This part holds a capsule camera's lens centred over its image sensor, and hangs the inner stack in the shell. Datum: the sensor board's top. The sensor is 3.6 mm square and 0.8 high. The lens barrel has an M5.5 x 0.35 thread from 1.0 to 2.25 mm and may go 0.15 lower, never onto the glass. The shell has an 11.4 mm step at 0.25 mm over a 10.8 mm bore. A dome's skirt, 10.0 mm inside, presses at 1.05 mm. At 2.55 mm lies an LED board, 9.75 mm across, notched 1.0 mm wide at 60 and 300 degrees, 4.35 mm out. Its link, 1.1 mm wide, climbs at 180 degrees from 3.4 mm outward. Three 0.8 mm pins rise 0.4 mm through the sensor board at 60, 120 and 260 degrees, 4.78 mm out. A drop loads the step with 37 N. Stray light is unwelcome. 50,000 a year.

One moulding holds both sensor pocket and thread, so no glued joint between them can shift the lens off the picture. Black glass-filled PBT keeps stray light down and the thread stable.

The pocket is 3.68 mm square, 0.04 mm clear on each side of the sensor, and 0.85 mm deep. Its top edge stops the barrel 0.05 mm above the glass. The thread runs on up to the open mouth, where glue can lock the focus.

The flange, 11.3 mm across and 0.8 mm thick, is trapped between the shell's step and the skirt. The 37 N shears it over about 24 mm2, only 1.5 MPa. Above it a 9.85 mm spigot centres the camera in the dome.

Below, a groove 1 mm wide cores out the foot, and radial slots take the three pins. Two pegs on top fit the LED board's notches, and a 1.5 mm slot passes its link. The gate sits on a flat in the flange's edge.

The model, in CadQuery:

```python
"""Lens holder. Its pocket fits the image sensor and its thread the barrel, in one moulding. It carries the LED board; its spigot centres the camera in the dome."""

import math
import cadquery as cq

WALL = 1.0
RIM_Z = 22.0
DOME_D = 12.0
SEAT_DEPTH = 2.0  # its lip is too thin for the mould, so the seat is bored
SEAT_Z = RIM_Z - SEAT_DEPTH
SKIRT_Z = SEAT_Z + 0.1  # the skirt ends on the lens holder's flange; its gate's scar stays clear of the seat's shoulder
FLANGE_D, FLANGE_H = 11.3, 0.8  # the stack hangs by this flange
STEP_Z = SKIRT_Z - FLANGE_H
BOARD_T = 0.5
RADIO_Z = 3.9
RADIO_GAP = 2.0
SWITCH_Z = RADIO_Z + BOARD_T + RADIO_GAP
BAY_Z = SWITCH_Z + BOARD_T
CELL_STOP_H = 0.8  # the cell seat stops the cells this far above the switch board
CONTACT_GAP = CELL_STOP_H + 0.15  # 0.8 to 1.7, with the bay's scatter and cells of 2.7 to 2.4
CELL_H = 2.7
CELL_Z = BAY_Z + CONTACT_GAP
CELLS_TOP = CELL_Z + 2 * CELL_H
MAGNET_H = 1.5
LEDGE_H = 0.35  # the magnet draws the cells against the ledge of its carrier; so low, it lies within 2 of the mass centre
MAGNET_Z = CELLS_TOP + LEDGE_H
HEADROOM = 1.0  # for the parts under the processor board, and the negative contact's length
PROCESSOR_Z = MAGNET_Z + MAGNET_H + HEADROOM
CAMERA_GAP = 1.95
SENSOR_Z = PROCESSOR_Z + BOARD_T + CAMERA_GAP
HOLDER_Z = SENSOR_Z + BOARD_T
LED_Z = 21.6
RIB = 0.85  # the mouldings' wall
STACK_D = 10.4
PEG_D, PEG_H, PEG_LEAD = 0.8, 0.35, 0.1
PILOTS = (60, 120, 260)  # uneven, so that a piece goes on only one way round
PILOT_SLOT_W = PEG_D + 0.04
PILOT_SLOT_H = 0.5
LED_PEGS = (60, 300)  # seen through the dome, they tell the packer how the reed lies
STACK_PEG_R = (STACK_D - RIB) / 2
LED_PEG_R = 4.35
INNER_DRAFT = 1.0
LEAD_IN = 0.15
GATE_FLAT, DEEP_GATE_FLAT = 0.2, 0.35  # a flat keeps the gate's scar off the bore round it; the deep one is for pieces that fit their bore closely
SPIGOT_D = DOME_D - 2 * WALL - 0.15
HOLLOW_R, HOLLOW_W = 3.9, 1.0  # the groove that cores the lens holder out
LED_SLOT_W, LED_SLOT_X = 1.5, 3.2
SENSOR_W, SENSOR_H = 3.6, 0.8  # its pixels lie 0.4 under the top of its glass
POCKET_W, POCKET_H, POCKET_CORNER = SENSOR_W + 0.08, SENSOR_H + 0.05, 0.1  # it centres the holder on the sensor, and stops the barrel above the glass
THREAD_D = 5.5
ON_FLOOR = (True, True, False)


def polar(radius, angle):
    return radius * math.cos(math.radians(angle)), radius * math.sin(math.radians(angle))


def make_peg(height=PEG_H):
    return cq.Workplane("XY").circle(PEG_D / 2).extrude(height).faces(">Z").edges().chamfer(PEG_LEAD)


def gate_flat(diameter, depth=GATE_FLAT):
    """What is cut from a round moulding to leave the flat for its gate."""
    return (
        cq.Workplane("XY")
        .box(diameter, diameter, diameter, centered=(True, False, True))
        .translate((0, diameter / 2 - depth, 0))
    )


def pilot_slots(radius, floor):
    """What is cut from a moulding's wall to take the next one's pilot pins. The slots lie radially, so shrinkage doesn't move the centre."""
    slot = (
        cq.Workplane("XY")
        .box(2 * RIB, PILOT_SLOT_W, PILOT_SLOT_H, centered=ON_FLOOR)
        .translate((radius + PEG_LEAD - RIB / 2, 0, floor))
    )
    return cq.Workplane("XY").newObject([slot.rotate((0, 0, 0), (0, 0, 1), a).val() for a in PILOTS])


step, shoulder, top = STEP_Z - HOLDER_Z, SKIRT_Z - HOLDER_Z, LED_Z - HOLDER_Z
hollow_in, hollow_out = HOLLOW_R - HOLLOW_W / 2, HOLLOW_R + HOLLOW_W / 2
draft = shoulder * math.tan(math.radians(INNER_DRAFT))
holder = (
    cq.Workplane("XZ")
    .polyline([
        (0, 0),
        (hollow_in, 0), (hollow_in + draft, shoulder), (hollow_out - draft, shoulder), (hollow_out, 0),
        (STACK_D / 2, 0), (STACK_D / 2, step), (FLANGE_D / 2, step), (FLANGE_D / 2, shoulder), (SPIGOT_D / 2, shoulder),
        (SPIGOT_D / 2, top - LEAD_IN), (SPIGOT_D / 2 - LEAD_IN, top),
        (THREAD_D / 2 + LEAD_IN, top), (THREAD_D / 2, top - LEAD_IN),
        (THREAD_D / 2, POCKET_H), (0, POCKET_H),
    ])
    .close()
    .revolve(360, (0, 0, 0), (0, 1, 0))
)
pocket = cq.Workplane("XY").box(POCKET_W, POCKET_W, POCKET_H, centered=ON_FLOOR).edges("|Z").fillet(POCKET_CORNER)
holder = (
    holder.cut(pocket)
    .edges("<Z")
    .filter(lambda e: e.positionAt(0.5).Length < HOLLOW_R - HOLLOW_W)
    .chamfer(LEAD_IN)
)
led_slot = (  # way for the LED link
    cq.Workplane("XY")
    .box(FLANGE_D, LED_SLOT_W, top, centered=ON_FLOOR)
    .translate((-LED_SLOT_X - FLANGE_D / 2, 0, 0))
)
holder = holder.cut(led_slot).cut(gate_flat(FLANGE_D, DEEP_GATE_FLAT)).cut(pilot_slots(STACK_PEG_R, 0))
for angle in LED_PEGS:
    holder = holder.union(make_peg().translate((*polar(LED_PEG_R, angle), top)))

result = holder
```
